This lid closes a boat's hatch, carries about 1 kg of electronics below and customers' instruments on top, and must keep out spray; 1,600 a year. From the hatch's centre at deck level, its frame is 450 by 157 mm (y -73 to 84, with the outer side curved), with a rim at z 13 and, 5 mm inside the outline, a tongue 3 mm thick up to z 18.5, on which a 5 mm sponge cord seals; latches at x 0 and about ±164 on both long sides hook in 7.5 mm at z 24.4, with 45 N each. It needs M6 threads at (±60, ±40) and (±199, ±22.5), four M10 cable ports 20.5 mm from the centre and two M14 ones at x ±181, each with a 1.5 mm O-ring, and six M4 threads at z 12 below, at (120, -28), (120, 35), (-150, -27), (-150, 32), (32, -28) and (-32, 39).

The seal fixes the section at the edge. The groove's roof lies at z 22, 3.5 mm above the tongue, so the 5 mm cord is pressed by 30%. The groove is 5 mm wide at its mouth and clears the tongue by 1 mm on each side there, so a freed lid lifts off without sticking.

The top is 3 mm thick, at z 26, with ribs below it that stiffen it under the instruments. The latches' pull stays in the edge: their hooks bear within 5 mm of the seal's line, and the groove's two walls stiffen the edge from latch to latch. PBT-GF30 is stiff enough to keep the seal pressed between latches, and injection moulding gives groove, ribs and bosses in one shot.

The M6 threads are blind inserts moulded into bosses, so no screw hole leaks. Six slimmer bosses end at z 12 and take threaded inserts for the electronics. Each port has a recess 1.15 mm deep, which squeezes its 1.5 mm O-ring until the fitting's head meets the lid. At every latch the edge has two seats for its hooks and a groove for its catch.

CAD program (CadQuery, mm):

```python
"""Lid."""

import math
import cadquery as cq

DRAFT = 1
SHEER_R = 1350
INSERT_NECK = 0.85  # of the size across flats: the plastic keys into this groove of every hexagon insert
PAYLOAD_INSERT = (9, 10, 8.5)  # across flats, length, thread depth
LID_L, LID_END_R, LID_INNER, LID_OUTER, LID_CORNER_R = 450, 81, -73, 84, 45
BASE_TOP = 13
LID_GAP = 0.5
LID_TOP = 26
LID_T = 3
SEAL_CORD = 5
SEAL_INSET = 5
GROOVE_ROOF = 22
LID_BOSS_Z = 12
LID_RIB_Z = 18
LID_INSERTS = [(sx * x, sy * y) for x, y in ((60, 40), (199, 22.5)) for sx in (1, -1) for sy in (1, -1)]
BIG_PORT_X, SMALL_PORT = 181, 20.5
SMALL_PORTS = [(SMALL_PORT, 0), (0, SMALL_PORT), (-SMALL_PORT, 0), (0, -SMALL_PORT)]
PORT_SEAL_DEPTH = 1.15
LATCH_X = 164
LATCH_CHEEK = 3.5
LATCH_STRAP_W = 12
LATCH_PIVOT = (5, 6)
BARB_DEPTH = 1.2
HOOK_R, HOOK_LAND, HOOK_NOSE = 20.5, -4, -7.5  # the hook's flat nose draws the lid down; its land is an arc about the pin, so that the seal can't push it open
HOOK_Z = LATCH_PIVOT[1] + math.sqrt(HOOK_R ** 2 - (LATCH_PIVOT[0] - HOOK_LAND) ** 2)
STANDOFFS = [(120, -28), (120, 35), (-150, -27), (-150, 32), (32, -28), (-32, 39)]


def tan(degrees):
    return math.tan(math.radians(degrees))


def pin(d, z0, z1, draft=DRAFT):
    """A boss or a core pin, d across at z0, that narrows toward z1."""
    profile = [(0, z0), (d / 2, z0), (d / 2 - abs(z1 - z0) * tan(draft), z1), (0, z1)]
    return cq.Workplane("XZ").polyline(profile).close().revolve(360, (0, 0, 0), (0, 1, 0))


def insert_room(size, proud=2):
    """The room of a hexagon insert with its groove."""
    af, length, _ = size
    across_corners = af / math.cos(math.radians(30))
    room = cq.Workplane("XY", origin=(0, 0, -length)).polygon(6, across_corners).extrude(length + proud)
    groove = (
        cq.Workplane("XY", origin=(0, 0, -0.65 * length))
        .circle(af)
        .circle(INSERT_NECK * af / 2)
        .extrude(0.25 * length)
    )
    return room.cut(groove)


def hatch_outline(inset, z):
    """Straight on the inner side, following the deck's edge on the outer side, with round ends."""
    reach = LID_L / 2 - LID_END_R
    deck_y = LID_OUTER - SHEER_R
    end_r = LID_END_R - inset
    # centres of the corner arcs, which touch the round end and the inner or outer side
    to_end = LID_END_R - LID_CORNER_R
    to_deck = SHEER_R - LID_CORNER_R
    inner_y = LID_INNER + LID_CORNER_R
    inner_x = reach + math.sqrt(to_end ** 2 - inner_y ** 2)
    span = math.hypot(reach, deck_y)
    angle = math.atan2(reach, -deck_y) + math.acos((to_deck ** 2 + span ** 2 - to_end ** 2) / (2 * to_deck * span))
    outer_x = to_deck * math.sin(angle)
    outer_y = deck_y + to_deck * math.cos(angle)

    right = [
        (inner_x, LID_INNER + inset),
        (reach + end_r * (inner_x - reach) / to_end, end_r * inner_y / to_end),
        (reach + end_r * (outer_x - reach) / to_end, end_r * outer_y / to_end),
        ((SHEER_R - inset) * math.sin(angle), deck_y + (SHEER_R - inset) * math.cos(angle)),
    ]
    left = [(-x, y) for x, y in reversed(right)]
    plan = cq.Workplane("XY", origin=(0, 0, z)).moveTo(*left[-1]).lineTo(*right[0])
    for point in right[1:] + left:
        plan = plan.tangentArcPoint(point, relative=False)
    return plan.close().val()


def hatch_block(inset, z0, z1, draft=DRAFT):
    """The hatch's outline at z0, drawn toward z1 with draft."""
    further = abs(z1 - z0) * tan(draft)
    block = cq.Solid.makeLoft([hatch_outline(inset, z0), hatch_outline(inset + further, z1)], True)
    return cq.Workplane(obj=block)


def latch_places():
    """On the lid's edge at deck level, with y pointing away from the lid."""
    swing = math.degrees(math.asin(LATCH_X / SHEER_R))
    outer = [
        cq.Location((0, LID_OUTER - SHEER_R, 0))
        * cq.Location((0, 0, 0), (0, 0, 1), k * swing)
        * cq.Location((0, SHEER_R, 0))
        for k in (-1, 0, 1)
    ]
    return outer + [cq.Location((k * LATCH_X, LID_INNER, 0), (0, 0, 1), 180) for k in (-1, 0, 1)]


def hook_seat(sx):
    """The recess in the lid for a cheek's hook."""
    x = sx * (LATCH_STRAP_W / 2 + 0.5)
    seat = (
        cq.Workplane("YZ", origin=(x, 0, 0))
        .polyline([(HOOK_NOSE - 1.6, LID_TOP + 1), (HOOK_NOSE - 1, HOOK_Z - 0.3), (1, HOOK_Z - 0.3), (1, LID_TOP + 1)])
        .close()
        .extrude(sx * (LATCH_CHEEK + 2))
    )
    return seat.cut(cq.Workplane("YZ").center(*LATCH_PIVOT).circle(HOOK_R).extrude(20, both=True))


LID_PORTS = [(*p, 10) for p in SMALL_PORTS] + [(BIG_PORT_X, 0, 14), (-BIG_PORT_X, 0, 14)]

under = LID_TOP - LID_T
rim = BASE_TOP + LID_GAP

# grips the O-ring, and clears the tongue by 1 mm a side
groove = hatch_block(SEAL_INSET - SEAL_CORD / 2, rim, GROOVE_ROOF).cut(
    hatch_block(SEAL_INSET + SEAL_CORD / 2 - 0.15, GROOVE_ROOF, rim)
)

section = [(-1.1, under), (-1, LID_RIB_Z), (1, LID_RIB_Z), (1.1, under)]
ribs = cq.Workplane("XY")
for x in (-120, -60, 60, 120):
    ribs = ribs.add(cq.Workplane("XZ").polyline(section).close().extrude(100, both=True).translate((x, 0, 0)))
for x in (60, -120):
    ribs = ribs.add(cq.Workplane("YZ", origin=(x, 0, 0)).polyline(section).close().extrude(60))
ribs = ribs.combine().intersect(hatch_block(9, under, LID_RIB_Z))

lid = (
    hatch_block(0, rim, LID_TOP)
    .faces(">Z")
    .edges()
    .fillet(2.5)
    .cut(groove)
    .cut(hatch_block(10, rim, under))
    .union(ribs)
)
for x, y in LID_INSERTS:
    lid = lid.union(pin(15, under, LID_BOSS_Z).translate((x, y, 0)))
for x, y in STANDOFFS:
    lid = lid.union(pin(10, under, LID_BOSS_Z).translate((x, y, 0)))
for x, y in LID_INSERTS:
    lid = lid.cut(insert_room(PAYLOAD_INSERT).translate((x, y, LID_TOP)))
lid = lid.cut(cq.Workplane("XY", origin=(0, 0, LID_BOSS_Z)).pushPoints(STANDOFFS).circle(2.5).extrude(10))
for x, y, d in LID_PORTS:
    port = cq.Workplane("XY", origin=(x, y, LID_TOP))
    lid = lid.cut(port.circle(d / 2 + 0.1).extrude(-LID_T))
    port = cq.Workplane("XY", origin=(x, y, LID_TOP))
    lid = lid.cut(port.circle(d / 2 + 1.95).extrude(-PORT_SEAL_DEPTH))

# recesses for the latch's barb and hooks
barb_room = (
    cq.Workplane("YZ")
    .polyline([
        (-5.95, LID_TOP + 0.2),
        (-11.3, LID_TOP + 0.2),
        (-9.3, LID_TOP - BARB_DEPTH - 0.2),
        (-6.2, LID_TOP - BARB_DEPTH - 0.2),
    ])
    .close()
    .extrude(LATCH_STRAP_W / 2 + 0.7, both=True)
)
recesses = [barb_room, hook_seat(1), hook_seat(-1)]
for place in latch_places():
    for recess in recesses:
        lid = lid.cut(cq.Workplane(obj=recess.val().moved(place)))

result = lid
```
